This part holds a control console of about 1 kg to the front of a heated laboratory base, and the console must come off forward for service. Heights are from the bench, widths from the middle. The base's front face has M4 nuts at x = ±64, at heights 26 and 112. The console's sheet tray has side walls whose inner faces are at x = ±99, with clearance holes for M3 screws 12 mm in front of the base, at heights 30 and 110; the tray spans heights 13 to 124. Two plugs and a drip flap pass between base and console within x = ±50 and heights 36 to 78. A user may press the keys with 20 N, about 100 mm in front of the base. Yearly need: 500.

The keys' 20 N at 100 mm and the console's 10 N at about 50 mm make 2.5 N m. Over screws 86 mm apart in height that is 29 N, shared by two, so 1 mm stainless 304 is ample. Laser and brake suit 500 a year.

I make a shallow channel: a web 197 mm wide and 103 high against the base, and two flanges that reach 22 mm forward. The flanges lie inside the tray's walls, with 0.5 mm of play on each side. Each carries two pressed-in M3 nuts, so the console slides on from the front and is screwed from the sides, where a key reaches. The tray is 198 mm wide inside; a bracket of the same width would have no play, and the scatter of the bends could jam them. A bend scatters by about 0.25 mm, and on each side two of them meet, the tray's and the bracket's. So the bracket is 0.5 mm narrower on each side, 197 mm over the flanges; the M3 screws then draw the walls together.

The web has four 4.5 mm holes for the M4 screws, and a window of 104 x 47 mm for the plugs and the flap. A strip of 18 mm remains below the window and 38 above it, and they tie the two flanges together.

CAD program (FreeCAD, mm):

```python
"""Console bracket. Dimensions count from the bench and the product's middle, with y to the rear; the solid's own origin lies 10 above the bench and 27 in front of the base."""

import FreeCAD as App
import Part
from FreeCAD import Vector

THIN = 1
CLEAR = {3: 3.4, 4: 4.5, 5: 5.5, 6: 6.6}  # ISO 273 clearance holes
CLINCH_HOLE = {3: 4.2, 4: 5.4, 6: 8.7}  # self-clinching nuts and standoffs
SIDES = (-1, 1)
BASE_FRONT = -204
FRONT_LIP_TOP = 35
CONNECTOR_WALL = (50, 78)
CONSOLE_Y = -231
CONSOLE_Z = 10
TRAY_X = 100
TRAY_PLAY = 0.5  # on each side: the scatter of two bends, the tray's and the bracket's; the screws draw the walls together
TRAY_SCREWS = [(-216, z) for z in (30, 110)]
BRACKET_LOW, BRACKET_TOP, BRACKET_Y = 17, 120, -226
BRACKET_SCREWS = [(s * 64, z) for z in (26, 112) for s in SIDES]


def block(x, y0, y1, radius):
    """A block as high as the bracket, from -x to x, with its upright rear edges rounded."""
    box = Part.makeBox(2 * x, y1 - y0, BRACKET_TOP - BRACKET_LOW, Vector(-x, y0, BRACKET_LOW))
    edges = [e for e in box.Edges if e.BoundBox.ZLength > 1 and e.CenterOfMass.y > y1 - 0.01]
    return box.makeFillet(radius, edges)


t, x = THIN, TRAY_X - THIN - TRAY_PLAY

# Front wall and two sides, with bends of inner radius t
bracket = block(x, BRACKET_Y, BASE_FRONT, 2 * t).cut(block(x - t, BRACKET_Y - 5, BASE_FRONT - t, t))

# Round the free corners of the sides
corners = [e for e in bracket.Edges if e.CenterOfMass.y < BRACKET_Y + 0.01 and e.Length < 2 * t]
bracket = bracket.makeFillet(3, corners)

# Opening around the connector wall
window = Part.makeBox(
    2 * (CONNECTOR_WALL[0] + 2), 5 * t, CONNECTOR_WALL[1] + 4 - FRONT_LIP_TOP,
    Vector(-CONNECTOR_WALL[0] - 2, BASE_FRONT - 3 * t, FRONT_LIP_TOP),
)
window = window.makeFillet(3, [e for e in window.Edges if e.BoundBox.YLength > 1])

# Screw holes: the tray's through both sides, the bracket's through the front wall
holes = [Part.makeCylinder(CLINCH_HOLE[3] / 2, 2 * TRAY_X, Vector(-TRAY_X, y, z), Vector(1, 0, 0)) for y, z in TRAY_SCREWS]
holes += [Part.makeCylinder(CLEAR[4] / 2, 5 * t, Vector(sx, BASE_FRONT - 3 * t, z), Vector(0, 1, 0)) for sx, z in BRACKET_SCREWS]
bracket = bracket.cut([window] + holes)

result = bracket.translated(Vector(0, -CONSOLE_Y, -CONSOLE_Z))
Part.show(result)
```
